Just ahead of a drone's parachute bay, something must cross the fuselage and carry the hatch's release unit.
- Datum: front face of the bay's 2 mm plywood bulkhead, on the centreline.
- The fuselage is foam, 5 mm thick, 97 mm wide inside at the bulkhead and 101 mm wide 14 mm ahead of it.
- The release unit's seat, 66 mm wide, lies on top. Its two screws stand 26 mm either side, 7 mm ahead, and turn into plastic bosses 6 mm across and 8 mm long.
- A 9 mm spring stands on the part at the centreline, 7 mm ahead, and presses down with 4.4 N. The latch pulls the seat up with about 7 N.
- The servo hangs through from 19 mm ahead onward.
- The bulkhead may be slotted between 35 and 45 mm off centre.
- Yearly need: 300.

The forces are a few newtons, but the latch arm must stay at its height over the hatch, so I want a stiff bar fixed on three sides. Plywood 4 mm thick and 14 mm deep clears the servo by 5 mm.

Its ends follow the fuselage and run 2 mm into the foam walls, leaving 3 mm of skin. Two tabs, 8 mm wide and 40 mm off centre, enter the bulkhead and set the bar square to it while the glue dries.

The two 6.2 mm holes take the bosses with room for glue. The thickness gives each boss π × 6 × 4 = 75 mm² of bond, which a 2 mm sheet would halve. At a hole 7.8 mm of width remains; 3.5 N at 25 mm from the wall bends it to about 4 MPa. The middle stays whole as the spring's seat. The outline is laser-cut.

The model, in CadQuery:

```python
"""Latch bar. X runs across the fuselage from its centreline, Y aft and Z up from the bar's underside; the bulkhead's front face is at Y = 306."""

import math
import cadquery as cq

FUSELAGE = [(-270, 2, 106, 110, 108, 0.15), (-269.5, 8, 100, 116, 108, 0.15), (-268, 15, 92, 123, 107, 0.15), (-261, 26, 79, 134, 106, 0.15),
            (-245, 39, 62, 146, 105, 0.15), (-215, 52, 44, 159, 103, 0.18), (-170, 62, 27, 170, 101, 0.25), (-110, 68, 15, 176, 100, 0.38), (-40, 70, 10, 177, 100, 0.53),
            (60, 70, 10, 174, 100, 0.53), (165, 69, 10, 168, 100, 0.53), (270, 58, 17, 157, 98, 0.45), (380, 45, 30, 142, 94, 0.38),
            (480, 35, 44, 127, 89, 0.3), (560, 30, 52, 116, 85, 0.25), (640, 23, 58, 102, 81, 0.2), (678, 17, 62, 93, 78, 0.2),
            (690, 10, 69, 85, 77, 0.2)]
CROWN, BILGE = 2.2, 2.2  # fullness above and below the widest line
GROOVE_SKIN = 3
GLUE = 0.1
PLATES = {"latch": (292, 306, 96, 4)}
TAB_W = 8
TAB_X = {"latch": 40}
BULKHEAD_Y = 306
BULKHEAD_T = 2
BOSS_D = 6
SEAT_SCREW_X = 26
EJECTOR_Y = 299


def between(rows, at):
    """The row at that place, straight between its neighbours."""
    a, b = next(((a, b) for a, b in zip(rows, rows[1:]) if at <= b[0]), rows[-2:])
    return tuple(u + (v - u) * (at - a[0]) / (b[0] - a[0]) for u, v in zip(a, b))


def even(rows, count):
    """Rows at even steps on curves that pass through the given ones and never overshoot them."""
    steps = [math.hypot(b[0] - a[0], 3 * max(abs(v - u) for u, v in zip(a[1:4], b[1:4]))) for a, b in zip(rows, rows[1:])]
    rates = [[(v - u) / h for u, v in zip(a, b)] for a, b, h in zip(rows, rows[1:], steps)]
    slopes = [rates[0], *([2 * p * q / (p + q) if p * q > 0 else 0 for p, q in zip(a, b)] for a, b in zip(rates, rates[1:])), rates[-1]]
    out = []
    for i in range(count):
        s, k = i * sum(steps) / (count - 1), 0
        while k < len(steps) - 1 and s > steps[k]:
            s, k = s - steps[k], k + 1
        t, h = s / steps[k], steps[k]
        out.append(tuple((1 + 2 * t) * (1 - t) ** 2 * a + t * (1 - t) ** 2 * h * p + t * t * (3 - 2 * t) * b + t * t * (t - 1) * h * q
                         for a, b, p, q in zip(rows[k], rows[k + 1], slopes[k], slopes[k + 1])))
    return out


def both_sides(points):
    return points + [(-x, z) for x, z in points[::-1] if x]


FAIR_LINES = even(FUSELAGE, 400)


def hull_row(y, wall=0):
    """The fuselage's row at y, that far under the skin."""
    a, row, b = (between(FAIR_LINES, y + k) for k in (-1, 0, 1))
    half, keel, spine = (row[i] + way * wall * math.hypot(1, (b[i] - a[i]) / 2) for i, way in ((1, -1), (2, 1), (3, -1)))
    return y, half, keel, spine, *row[4:]


def half_width(y, z, wall):
    _, half, keel, spine, mid, flat = hull_row(y, wall)
    if z >= mid:
        return half * (1 - ((z - mid) / (spine - mid)) ** CROWN) ** (1 / CROWN)
    return half * (flat + (1 - flat) * (1 - ((mid - z) / (mid - keel)) ** BILGE) ** (1 / BILGE))


def plate_edge(plate):
    """A plate's edge follows the skin and lies in a groove of the wall."""
    y0, y1, z, t = PLATES[plate]
    count = max(round((y1 - y0) / 14), 1)
    return [(min(half_width(y, h, GROOVE_SKIN) for h in (z, z + t)), y) for y in (y0 + (y1 - y0) * k / count for k in range(count + 1))]


def tab_places(plate):
    return both_sides([(TAB_X[plate], BULKHEAD_Y + BULKHEAD_T / 2)])


thickness = PLATES["latch"][3]

tabs = cq.Workplane("XY").pushPoints(tab_places("latch")).rect(TAB_W, BULKHEAD_T).extrude(thickness)

result = (
    cq.Workplane("XY")
    .polyline(both_sides(plate_edge("latch")))
    .close()
    .pushPoints(both_sides([(SEAT_SCREW_X, EJECTOR_Y)]))
    .circle(BOSS_D / 2 + GLUE)
    .extrude(thickness)
    .union(tabs)
)
```
